- Job: the upright pivot on which the driven front wheel of a ride-on floor scrubber steers, 93° each way.
- Datum: the top face of the steering sprocket, 286 mm above the floor. Heights are measured up from it.
- Below: the sprocket, 6.35 thick with a 50.2 bore, then the wheel unit with a 50 mm centring recess 5 deep. Six M10 screws on an 80 mm circle go down through this part and the sprocket into the unit.
- Above: two 32007 taper bearings (35 bore, 18 wide), with lower faces at 33.65 and 73.65 and a spacer between them. A washer and an M12 bolt clamp them from the top.
- A 45 mm shaft seal runs on the part between 25 and 32.
- Loads: 2.9 kN upward; up to 1.8 kN sideways at the floor; 130 N m of steering torque.
- Wet floor below the seal. 400 a year.

The sideways push decides the strength. At the lower bearing's face it acts 320 mm above the floor: 1.8 kN × 320 mm = 576 N m. On the 35 mm journal that is 576,000 / 4,209 mm³ = 137 MPa, which C45 bears with a factor of about two, before the notch effect of the corner under the bearing. That corner lies just where the bending is greatest, so it has a radius of 0.8 mm, which the bearing's own 1 mm corner clears. Left as sharp as a 0.2 mm tool tip cuts it, it would see a peak stress about 1.4 times as high, and a crack could start in it.

The part is turned in one piece, so no weld lies in that path. Pilot and flange come first, then the journal from soft jaws, and the screw holes are drilled in a jig.

- The pilot, 49.92 mm across and 10 long, passes the sprocket and enters the unit by 3.65, so one diameter centres both.
- The flange is 100 across and 12 thick, which gives the six screw heads a full seat.
- The 45 mm shoulder carries the lower bearing and is also the seal's running surface. A 2 mm radius joins it to the flange.
- The journal is 35.02 mm, a light press fit. It ends 0.3 below the upper bearing's face, so the washer clamps the bearings and not the pin.

CAD program (FreeCAD, mm):

```python
"""King pin. Z is measured from the floor; the brief's datum, the sprocket's top face, lies at z = 286.35."""

import FreeCAD as App
import Part
from FreeCAD import Vector
from math import cos, radians, sin, sqrt, tan

THICK = 6.35
PITCH = {3: 0.5, 4: 0.7, 5: 0.8, 6: 1, 8: 1.25, 10: 1.5, 12: 1.75, 16: 1.5, 20: 1.5, 22: 1.5}
CLEARANCE = {3: 3.4, 4: 4.5, 5: 5.5, 6: 6.6, 8: 9, 10: 11, 12: 13}
LEAD_IN = 0.8


def section(profile):
    """Half a section, to be revolved about Z, from corners (radius, z) or (radius, z, fillet). A fillet lies between a shoulder and the side that rises from it."""
    runs = []
    for r, z, *fillet in profile:
        if fillet:
            f = fillet[0]
            inset = f * (1 - sqrt(0.5))
            runs.append((Vector(r + f, 0, z), Vector(r + inset, 0, z + inset), Vector(r, 0, z + f)))
        else:
            runs.append((Vector(r, 0, z), None, Vector(r, 0, z)))
    edges = []
    for (start, crown, finish), (following, _, _) in zip(runs, runs[1:] + runs[:1]):
        if crown is not None:
            edges.append(Part.Arc(start, crown, finish).toShape())
        edges.append(Part.LineSegment(finish, following).toShape())
    return Part.Face(Part.Wire(edges))


def polar(radius, angle, centre=(0, 0)):
    return centre[0] + radius * cos(radians(angle)), centre[1] + radius * sin(radians(angle))


def blind_thread(d, depth, at, way=-1):
    """Corners of the section of a tapped hole in the end of a turned piece, from the drill's point to the mouth."""
    core, end = (d - PITCH[d]) / 2, depth + 2 * PITCH[d]
    return [(0, at + way * (end + core * tan(radians(31)))), (core, at + way * end), (core, at + way * depth), (d / 2, at + way * depth), (d / 2, at)]


END_THREAD = 24
UNIT_TOP = 280
BORE_32007 = 35
WIDTH_32007 = 18
KING_BEARINGS = (320, 360)
KING_SHOULDER = 45
KING_FLANGE, KING_FLANGE_T, KING_PILOT = 100, 12, 50
UNIT_BOLT = 10
UNIT_BOLTS = [polar(40, 60 * k) for k in range(6)]

low, pilot, journal = UNIT_TOP + THICK, KING_PILOT / 2 - 0.04, BORE_32007 / 2 + 0.01  # m6
shoulder, end = KING_SHOULDER / 2, KING_BEARINGS[1] + WIDTH_32007 - 0.3
pin = section([
    (0, low - 10), (pilot - LEAD_IN, low - 10), (pilot, low - 10 + LEAD_IN), (pilot, low),
    (KING_FLANGE / 2, low), (KING_FLANGE / 2, low + KING_FLANGE_T - LEAD_IN),
    (KING_FLANGE / 2 - LEAD_IN, low + KING_FLANGE_T), (shoulder, low + KING_FLANGE_T, 2),
    (shoulder, KING_BEARINGS[0] - LEAD_IN), (shoulder - LEAD_IN, KING_BEARINGS[0]),
    (journal, KING_BEARINGS[0], 0.8), (journal, end - LEAD_IN),  # the radius clears the bearing's 1 mm corner
    (journal - LEAD_IN, end), *blind_thread(12, END_THREAD, end)[::-1],
]).revolve(Vector(0, 0, 0), Vector(0, 0, 1), 360)
holes = [Part.makeCylinder(CLEARANCE[UNIT_BOLT] / 2, KING_FLANGE_T + 2, Vector(x, y, low - 1)) for x, y in UNIT_BOLTS]

result = pin.cut(holes)
Part.show(result)
```
